This is the lowest length of a welded leg that carries one end of a measuring machine's beam. Heights are from the granite below.

The leg above measures 150 mm across the machine by 250 mm along it. Its next length leans 21° away from the work table; the joint plane crosses the foot's axis at 120 mm, tilted 10.5° and higher on the table side. A welded plate, 138 × 238 mm, sits inside the foot from 44 to 64 mm, with a 50 mm hole at its middle. Under it, an air pad glides on the stone.

The pad's levelling stud must be set from above through that hole, with the leg standing. Access is from the table side, and a flat cover will be made to suit. The leg carries 3 kN. Keep clear of the stone. We build eight a year.

The foot continues the leg's outline and must fit round a 138 × 238 mm plate, so 150 × 250 mm box section with 6 mm walls does both. It is S235, sawn square at the bottom and at 10.5° on top, then welded in. No tooling is needed.

The tube starts 6 mm above the stone, which leaves the pad to do the carrying.

A window in the table-side wall gives access to the stud. It is 110 mm wide and runs from 68 to 120 mm, so its sill is 4 mm above the inner plate and a key can come in over it. The mitre is higher on this side, which leaves about 13 mm of wall above the window. The corners are rounded to 8 mm for the cutter.

Even at the window some 4,000 mm² of steel remains: 3,000 N / 4,000 mm² is under 1 MPa. Two M5 threads beside the window take the cover.

The model, in OpenSCAD:

```openscad
// Leg foot. It is drawn lying down: x points up and counts from the tube's lower end, 6 mm above the granite; y points to the work table.

$fn = 96;

LEG_W = 150;
SLIM_D = 250;
SLIM_WALL = 6;
CRANK = 50;
CRANK_Z = [120, 250];
FOOT_Z = 6;
LEG_WINDOW_W = 110;
LEG_WINDOW_Z = [68, 120];
LEG_COVER_SCREW_D = 5;
CRANK_ANGLE = atan2(CRANK, CRANK_Z[1] - CRANK_Z[0]);
eps = 0.01;

module rectangle(w, h, radius) {
    offset(r = radius)
        square([w - 2 * radius, h - 2 * radius], center = true);
}

// Hollow section along x, w along y and h along z, with its ends mitred.
module box_tube(w, h, wall, length, mitres = [0, 0]) {
    intersection() {
        rotate([90, 0, 90])
            translate([0, 0, -w])
                linear_extrude(length + 2 * w)
                    difference() {
                        rectangle(w, h, 2 * wall);
                        rectangle(w - 2 * wall, h - 2 * wall, wall);
                    }
        linear_extrude(h + 2, center = true)
            polygon([
                [-w * tan(mitres[0]), -w],
                [length - w * tan(mitres[1]), -w],
                [length + w * tan(mitres[1]), w],
                [w * tan(mitres[0]), w]
            ]);
    }
}

module leg_window() {
    translate([(LEG_WINDOW_Z[0] + LEG_WINDOW_Z[1]) / 2 - FOOT_Z, 0])
        rectangle(LEG_WINDOW_Z[1] - LEG_WINDOW_Z[0], LEG_WINDOW_W, 8);
}

difference() {
    box_tube(LEG_W, SLIM_D, SLIM_WALL, CRANK_Z[0] - FOOT_Z, [0, CRANK_ANGLE / 2]);

    // the stud that levels the beam is set through it
    translate([0, LEG_W / 2 + eps, 0])
        rotate([90, 0, 0])
            linear_extrude(LEG_W / 2 + eps)
                leg_window();

    // tapped holes for the window's cover
    for (side = [-1, 1])
        translate([
            (LEG_WINDOW_Z[0] + LEG_WINDOW_Z[1]) / 2 - FOOT_Z,
            LEG_W / 2 + eps,
            side * (LEG_WINDOW_W + 20) / 2
        ])
            rotate([90, 0, 0])
                cylinder(d = LEG_COVER_SCREW_D, h = SLIM_WALL + 2 * eps);
}
```
